In the base of a cooking robot, a wet bay with a moving carriage lies beside the electrics. This part separates them and props up the deck near a tipping unit. Coordinates in mm: x right, y rearward, z up from the bench.

- Chassis floor top at z 21.5, deck underside at z 98.8.
- Front and rear chassis walls: inner faces at y −296 and 196.9, with 1.5 mm bend radii at the floor.
- M3 screws come up through the floor at x 237, y −220, −80 and 110, and down through the deck at x 237, y −130, −10 and 110.
- A circuit board ends at x 229; the carriage passes at x 248.3.
- Hold back 10 mm of spilled water along the whole floor. Air and cables must cross near both ends.
- Load from the tipping unit: 20 N and 2 N m.
- Wet, greasy air. One per machine, 600 a year.

Only 19 mm is free between board and carriage, so a folded sheet fits better than a block or a frame. I take 304, 1.2 mm thick, laser-cut and folded to a channel. Its web has its wet face at x 245, 3.3 mm from the carriage. Both flanges are 14 mm wide, point toward the board and stop 2 mm short of it.

Between y −165 and 165 the web stands full height and carries the deck. Beyond that only a strip up to z 34 runs on, which holds back 12.5 mm of water and lets air and cables pass over it.

The ends stop 1.5 mm short of the chassis walls, clear of their bend radii. A bed of silicone fills that gap and seals the foot.

Six 4.2 mm holes take self-clinching M3 nuts, because no spanner reaches inside once the deck is on.

The part in CadQuery (millimetres):

```python
"""Partition. Carries the deck beside the tipper. Its foot is bedded in silicone from wall to wall, and shuts the shuttle's drained bay off from the electrics;
air and leads pass over its low ends"""

from math import cos, radians
import cadquery as cq

DECK, FOOT = 100, 20  # height of the feet
REAR, BROW = 200, -209
SLOPE, SLOPE_LENGTH = 35, 110
NOSE_Y = BROW - SLOPE_LENGTH * cos(radians(SLOPE))
THIN = 1.2
SHEET = 1.5
FLOOR = FOOT + SHEET
SHELL_FIT = 0.4
WALL_F, WALL_B = NOSE_Y + THIN + SHELL_FIT, REAR - THIN - SHELL_FIT  # outside of the chassis
UPSTAND = FOOT + 14
CLINCH_HOLE = {3: 4.2, 4: 5.4}
PARTITION_X, PARTITION_END, PARTITION_FLANGE = 245, 165, 14
PARTITION_SCREWS, DECK_SCREWS = ([(PARTITION_X - 8, y) for y in rows] for rows in ((-220, -80, 110), (-130, -10, 110)))

edge = PARTITION_X - PARTITION_FLANGE
top = DECK - THIN
front, back = WALL_F + 2 * SHEET, WALL_B - 2 * SHEET
inner = PARTITION_X - THIN
bend = PARTITION_X - 2 * THIN

# folded sheet from wall to wall, bends with the inside radius THIN
sheet = (
    cq.Workplane("XZ", origin=(0, back, 0))
    .moveTo(edge, FLOOR)
    .lineTo(bend, FLOOR)
    .tangentArcPoint((PARTITION_X, FLOOR + 2 * THIN), relative=False)
    .lineTo(PARTITION_X, top - 2 * THIN)
    .tangentArcPoint((bend, top), relative=False)
    .lineTo(edge, top)
    .lineTo(edge, top - THIN)
    .lineTo(bend, top - THIN)
    .tangentArcPoint((inner, top - 2 * THIN), relative=False)
    .lineTo(inner, FLOOR + 2 * THIN)
    .tangentArcPoint((bend, FLOOR + THIN), relative=False)
    .lineTo(edge, FLOOR + THIN)
    .close()
    .extrude(back - front)
)

# low ends
low_ends = (
    cq.Workplane("XY", origin=(0, 0, UPSTAND))
    .pushPoints([(PARTITION_X, -PARTITION_END - 100), (PARTITION_X, PARTITION_END + 100)])
    .rect(100, 200)
    .extrude(DECK - UPSTAND)
)

# clinch holes in the foot and under the deck
foot_holes = (
    cq.Workplane("XY", origin=(0, 0, FLOOR))
    .pushPoints(PARTITION_SCREWS)
    .circle(CLINCH_HOLE[3] / 2)
    .extrude(THIN)
)
deck_holes = (
    cq.Workplane("XY", origin=(0, 0, DECK - 2 * THIN))
    .pushPoints(DECK_SCREWS)
    .circle(CLINCH_HOLE[3] / 2)
    .extrude(2 * THIN)
)

result = sheet.cut(low_ends).cut(foot_holes).cut(deck_holes)
```
